A gearmotor swings a robot fish's tail through this lever. Datum: the shaft's axis and the underside of the motor case; x forward, z up, mm.

- Shaft: 1 diameter, pointing down to z −1.5. Its flat faces forward, 0.35 from the axis, below z −0.2.
- The case's rear corners reach up to 5.5 from the shaft; the lever must pass under and behind them.
- Tail end piece: a socket whose mouth is centred at x −9.2, z 2.2. The socket slants up to the rear at 38° and is 1.1 wide, 1.2 thick and 1.3 deep.
- Stop: an upright board, 1.2 thick, on the centre line, from 1.8 ahead of the shaft forwards, z −2.2 to −0.3. The lever must touch its faces at 25° each way and close an electrical contact.
- Ground wire: spring bronze, 0.06 diameter, coiled below the lever round the shaft's axis. It ends on the lever's underside, 0.8 behind the axis, and makes the lever the contact's earthed side.
- Torque: 2 mN·m at most. Dry air inside a rubber skin.
- Yearly need: 10.

The lever is also a switch contact, so I make it of brass, C260, which bends well and takes the ground wire's solder. One blank, laser cut from 1 mm sheet and bent once, does everything; 1 mm leaves 0.1 mm for glue above and below in the socket.

The bore has the shaft's flat, with 0.05 mm of play, which glue must fill: dry, the lever would shift in its play and rock about 20° each way on the flat, and could drop off the shaft. At 2 N·mm, the flat's edge, 0.36 mm from the middle, sees about 6 N, which 1 mm of brass takes easily.

Two horns reach 2 mm forward, one on each side of the board. Their inner edges stand 1.59 mm from the centre line, which brings a corner onto the board's face at exactly 25°.

The blade, 1.5 mm wide, runs back 0.2 mm under the case. Behind it a 38° bend with a 1 mm inner radius lifts it towards the socket, and it narrows to a 0.9 mm tongue.

CAD program (OpenSCAD, mm):

```openscad
// Tail lever.

$fn = 96;
eps = 0.01;

RIGID = 1.2;
FACE_Y = RIGID / 2;
STOP = 25;
SHAFT_D = 1;
SHAFT_FLAT = 0.35;  // from the axis
LEVER_THICK = 1;
LEVER_TOP = -0.2;
LEVER_BORE_PLAY = 0.05;
LEVER_UNDER = LEVER_TOP - LEVER_THICK;
HUB_FRONT = 1.2;
HUB_SHOULDER = 0.7;
HORN_REACH = 2;
HORN_TIP = 0.55;
HORN_RAKE = 0.3;
HORN_FILLET = 0.3;
HORN_Y = (FACE_Y + HORN_REACH * sin(STOP)) / cos(STOP);
BLADE_WIDTH = 1.5;
BLADE_ROOT_X = -4.2;
TONGUE_WIDTH = 0.9;
KNEE_X = -5;
KNEE_RADIUS = 1;
KNEE_ANGLE = 38;
RISE_LENGTH = 5.5;
TONGUE_LENGTH = 2.2;

// The outline whose left half has these points.
module symmetric(left) {
    right = [for (i = [len(left) - 1 : -1 : 0]) [left[i].x, -left[i].y]];
    polygon(concat(left, right));
}

// The lever's level part from above: two horns, the hub with the shaft's flatted bore, and the blade as far as the knee.
module lever_hub() {
    horn_fillet = [for (a = [180 : -5 : 90])
        [HUB_FRONT + HORN_FILLET * (1 + cos(a)), HORN_Y - HORN_FILLET * (1 - sin(a))]];
    difference() {
        symmetric(concat(horn_fillet, [
            [HORN_REACH, HORN_Y],
            [HORN_REACH - HORN_RAKE, HORN_Y + HORN_TIP],
            [0, HORN_Y + HUB_SHOULDER],
            [BLADE_ROOT_X, BLADE_WIDTH / 2],
            [KNEE_X - eps, BLADE_WIDTH / 2]
        ]));
        difference() {
            circle(d = SHAFT_D + 2 * LEVER_BORE_PLAY);
            translate([SHAFT_FLAT + LEVER_BORE_PLAY, -SHAFT_D])
                square([SHAFT_D, 2 * SHAFT_D]);
        }
    }
}

// The bend of the blade, around the y axis.
module lever_knee() {
    rotate([90, 0, 0])
        rotate(270 - KNEE_ANGLE)
            rotate_extrude(angle = KNEE_ANGLE)
                translate([KNEE_RADIUS, -BLADE_WIDTH / 2])
                    square([LEVER_THICK, BLADE_WIDTH]);
}

// The blade behind the knee, in its own plane; it narrows to the tongue.
module lever_rise() {
    symmetric([
        [eps, BLADE_WIDTH / 2],
        [0, BLADE_WIDTH / 2],
        [TONGUE_LENGTH - RISE_LENGTH, TONGUE_WIDTH / 2],
        [-RISE_LENGTH, TONGUE_WIDTH / 2]
    ]);
}

union() {
    translate([0, 0, LEVER_UNDER])
        linear_extrude(LEVER_THICK)
            lever_hub();
    translate([KNEE_X, 0, LEVER_TOP + KNEE_RADIUS]) {
        lever_knee();
        rotate([0, KNEE_ANGLE, 0])
            translate([0, 0, -KNEE_RADIUS - LEVER_THICK])
                linear_extrude(LEVER_THICK)
                    lever_rise();
    }
}
```
